Please design the tube between shoulder and elbow of a robot arm. Take z = 0 at the mouth of the shoulder's socket, positive toward the elbow. The socket is Ø100, 14 mm deep and Ø109.5 outside. Sixteen M4 screws come in radially at z −8, 22.5° apart from 0°, reaching 5.8 mm inside the socket's wall, and a Ø5 pin at −56.25°. The elbow joint's mouth is at z 285, Ø94.5 outside. It is carried on a separate sleeve, Ø90.94, which is bonded 25 mm deep into your tube. A cable with a 12.3 mm plug runs through. The peak bending moment is 204 N m, and under it the tube should bend less than 1 mrad end to end. It is handled daily and splashed with coolant. Quantity: 300 a year.

Stiffness governs here, not strength. With Ø96 outside and a 90 mm bore, 204 N m over the full 285 mm gives 0.89 mrad; a 2 mm wall would give 1.3 and fail. Clear of the screw holes the stress is 12 MPa at most, at the thinned end, so 6061-T6 is ample, and it anodises well against coolant.

I turn it from thick-walled tube. The shoulder end has a Ø99.99 spigot, 13.5 mm long, which stops 0.5 mm short of the socket's floor so that the tube seats on its shoulder. The shoulder is Ø109.5 to match the socket, holds that for 4 mm and tapers to Ø96 at z 27.

The spigot's 5 mm wall is tapped right through for the M4 screws. Its pin hole is Ø5.1, so the pin slides in. At the far end the bore opens to Ø91 for 25 mm, which leaves 0.06 mm on the diameter for the adhesive.

CAD program (FreeCAD, mm):

```python
"""Upper tube."""

import FreeCAD as App
import Part
from FreeCAD import Vector

UPPER_ARM = 418  # from the shoulder's axis to the elbow's
RING_PLAY = 0.01  # the least play of a spigot or pilot in its socket, h6 in H6, taken off the spigot
LEAD = 0.5  # lead-in chamfer
EDGE = 0.3  # broken edge
LARGE_RING = dict(d=100, depth=14, inset=8, count=16, screw=4, pin=5, pin_angle=-56.25)
SPIGOT_SHORT = 0.5  # a spigot with a shoulder of its own stops short of the socket's floor
PIN_PLAY = 0.1
SHOULDER_PORT = 70
MEDIUM_PORT = 63
UPPER_D, UPPER_FLARE, UPPER_LAND, UPPER_CONE = 96, 109.5, 4, 27
UPPER_LENGTH = UPPER_ARM - SHOULDER_PORT - MEDIUM_PORT
UPPER_BORE = 90
SLEEVE_LAP = 25
SLEEVE_STEP = 1


def half_section(corners):
    """Half section of a turned piece. A corner is (diameter, z), with a third number a chamfer there."""
    points = [Vector(c[0] / 2, 0, c[1]) for c in corners]
    outline = []
    for i, (corner, point) in enumerate(zip(corners, points)):
        if len(corner) > 2:
            before = (points[i - 1] - point).normalize()
            after = (points[(i + 1) % len(points)] - point).normalize()
            outline += [point + before * corner[2], point + after * corner[2]]
        else:
            outline.append(point)
    return Part.Face(Part.makePolygon(outline + outline[:1]))


def turned(corners):
    return half_section(corners).revolve(Vector(0, 0, 0), Vector(0, 0, 1), 360)


def radial(radius, angle, z):
    """Mouth of a radial hole; its z points outward."""
    turn = App.Placement(Vector(0, 0, 0), App.Rotation(Vector(0, 0, 1), angle))
    return turn * App.Placement(Vector(radius, 0, z), App.Rotation(Vector(0, 1, 0), 90))


def drills(mouths, d, depth):
    """What a set of like holes takes away: threads at the major diameter."""
    tool = Part.makeCylinder(d / 2, depth + 0.5, Vector(0, 0, -depth))
    return [tool.transformed(mouth.toMatrix()) for mouth in mouths]


def ring_mouths(ring, radius):
    return [radial(radius, k * 360 / ring["count"], -ring["inset"]) for k in range(ring["count"])]


def pin_mouth(ring, radius):
    return radial(radius, ring["pin_angle"], -ring["inset"])


def spigot_holes(ring, rim):
    """Threads and the pin hole through a spigot's rim."""
    depth = rim + 0.5
    radius = ring["d"] / 2
    return drills(ring_mouths(ring, radius), ring["screw"], depth) + drills([pin_mouth(ring, radius)], ring["pin"] + PIN_PLAY, depth)


def upper_tube_profile():
    ring, seat = LARGE_RING, UPPER_BORE + SLEEVE_STEP
    end = SPIGOT_SHORT - ring["depth"]
    spigot = ring["d"] - RING_PLAY
    return [(UPPER_BORE, end, LEAD), (spigot, end, LEAD), (spigot, 0), (UPPER_FLARE, 0, LEAD), (UPPER_FLARE, UPPER_LAND), (UPPER_D, UPPER_CONE),
            (UPPER_D, UPPER_LENGTH, LEAD), (seat, UPPER_LENGTH, EDGE), (seat, UPPER_LENGTH - SLEEVE_LAP), (UPPER_BORE, UPPER_LENGTH - SLEEVE_LAP)]


def upper_tube_holes():
    return spigot_holes(LARGE_RING, (LARGE_RING["d"] - UPPER_BORE) / 2)


blank = turned(upper_tube_profile())

result = blank.cut(upper_tube_holes())
Part.show(result)
```
